- Leads the clamp line of a press membrane round the opening in the middle of a drum's end, and holds the 1.2 mm fabric there airtight.
- Datum: the drum's axis. The surface inside the drum's end is a sphere of radius 2,000 mm.
- Eight holes of 11 mm in that surface lie at radius 150 mm, evenly spread over a half circle, first and last included.
- At both ends of the half circle it meets a straight clamp strip, 30 mm wide, that comes in radially and stops at radius 167 mm.
- Inside it, at one drum end, a port guard reaches out to radius 120 mm.
- Air at 1.5 bar pushes under the fabric's edge.
- Must and skins, fruit acid, hot caustic wash; fit for food.
- 40 a year.

The clamp line can't run straight across the opening, so it goes round in a half ring. I make this in one piece, because every joint in a clamp is a place where the cloth may leak.

It is laser cut from 6 mm stainless 304, rounded along its edges, dished in a press, drilled in a jig and electropolished. The drum's end slopes by 4.3° at this radius (150 / 2,000), so a flat ring would bear on one edge only. A shallow cone of that slope fits: over 30 mm it differs from the sphere by less than 0.1 mm.

The ring reaches from about 135 to 165 mm in radius. That leaves 15 mm to the port guard and 2 mm to the straight strips. Both ends run 6° past the last holes, about 16 mm, so that they cover the full width of the strips they meet. Eight 11 mm holes take M10 screws.

The air folds the cloth back over the edges at every pressing, and sharp ones would cut it. Electropolishing only takes off the burr. So before the blank is dished, its edges are rounded to 2.5 mm, all round and on both faces. That leaves a flat 25 mm wide on the cloth, with 7 mm on either side of a hole.

The part in build123d (millimetres):

```python
"""Clamp bow, where it sits in the drum: z runs out along the drum's axis from the drum's middle."""

from math import acos, asin, cos, pi, sin, tan
from build123d import *

DRUM_R = 1000  # inside
SHELL_HALF = 1750
HEAD_FLANGE, KNUCKLE_R, CROWN_R = 35, 200, 2000  # torispherical head, DIN 28011
CLAMP_HOLE = 11
MEMBRANE_T = 1.2
STRIP_W = 30
STRIP_T = 6
STRIP_EDGE_R = 2.5  # the membrane folds back over the edges
BOW_R, BOW_SCREWS, BOW_PAST = 150, 8, 6  # the clamp line goes round the opening
KNUCKLE_X = SHELL_HALF + HEAD_FLANGE
CROWN_ARC = asin((DRUM_R - KNUCKLE_R) / (CROWN_R - KNUCKLE_R))
CROWN_X = KNUCKLE_X - (CROWN_R - KNUCKLE_R) * cos(CROWN_ARC)  # centre of the crown's sphere
KNUCKLE_END = HEAD_FLANGE + KNUCKLE_R * (pi / 2 - CROWN_ARC)  # along the inside, from the girth weld
CUT = Mode.SUBTRACT


def spot(point, way, across=None):
    """A place whose z points along way."""
    return Plane(origin=point, x_dir=across, z_dir=way).location


def rounded_edges(points, closed):
    """Lines through (u, v) or (u, v, corner radius)."""
    corners, runs = [Vector(p[0], p[1]) for p in points], []
    for k, (point, here) in enumerate(zip(points, corners)):
        if len(point) < 3:
            runs.append([here])
            continue
        back, on = (corners[k - 1] - here).normalized(), (corners[(k + 1) % len(points)] - here).normalized()
        half, r = acos(back.dot(on)) / 2, point[2]
        runs.append([here + back * (r / tan(half)), here + (back + on).normalized() * (r / sin(half) - r), here + on * (r / tan(half))])
    edges = []
    for run, following in zip(runs, runs[1:] + runs[:closed]):
        if len(run) == 3:
            edges.append(Edge.make_three_point_arc(*run))
        if (following[0] - run[-1]).length > 1e-6:
            edges.append(Edge.make_line(run[-1], following[0]))
    return edges


def outline(points, plane=Plane.XY):
    """A sketch from corner points, each with a radius if it has one."""
    if sum(a[0] * b[1] - a[1] * b[0] for a, b in zip(points, points[1:] + points[:1])) < 0:
        points = points[::-1]
    return plane * Face(Wire(rounded_edges(points, True)))


def pierce(places, d, reach=30):
    """A hole through whatever lies within reach of each place."""
    with Locations(*places):
        Cylinder(d / 2, 2 * reach, mode=CUT)


def oblong(w, h, r=0, at=(0, 0)):
    """Corner points of a rectangle."""
    return [(at[0] + i * w / 2, at[1] + j * h / 2, *([r] if r else [])) for i, j in ((-1, -1), (1, -1), (1, 1), (-1, 1))]


def run_to(r):
    """Length along the inside of a head from the girth weld to radius r."""
    return KNUCKLE_END + CROWN_R * (CROWN_ARC - asin(r / CROWN_R))


def meridian(run, out=0):
    """(x, radius) so far along the inside of a head, and so far outside it."""
    if run <= HEAD_FLANGE:
        return SHELL_HALF + run, DRUM_R + out
    if run <= KNUCKLE_END:
        a = (run - HEAD_FLANGE) / KNUCKLE_R
        return KNUCKLE_X + (KNUCKLE_R + out) * sin(a), DRUM_R - KNUCKLE_R + (KNUCKLE_R + out) * cos(a)
    a = CROWN_ARC - (run - KNUCKLE_END) / CROWN_R
    return CROWN_X + (CROWN_R + out) * cos(a), (CROWN_R + out) * sin(a)


def on_head(run, bearing, out=0):
    """A place on a head (the drum's end), with z along the outward normal and x toward the rim."""
    (z, r), (z1, r1) = meridian(run, out), meridian(run, out + 1)
    return Rot(0, 0, bearing) * spot((r, 0, z), (r1 - r, 0, z1 - z), (z1 - z, 0, r - r1))


BOW_BEARINGS = [-180 * k / (BOW_SCREWS - 1) for k in range(BOW_SCREWS)]
BOW_SEAT = on_head(run_to(BOW_R), 0, -MEMBRANE_T - STRIP_T / 2)

section = BOW_SEAT * outline([(u - v * BOW_R / CROWN_R, v) for u, v in oblong(STRIP_W, STRIP_T)], Plane.XZ)
with BuildPart() as part:
    revolve(section.rotate(Axis.Z, 180 - BOW_PAST), Axis.Z, 180 + 2 * BOW_PAST)
    fillet(part.edges(), STRIP_EDGE_R)  # all round, before the holes are drilled
    pierce([on_head(run_to(BOW_R), bearing) for bearing in BOW_BEARINGS], CLAMP_HOLE)

result = part.part
```
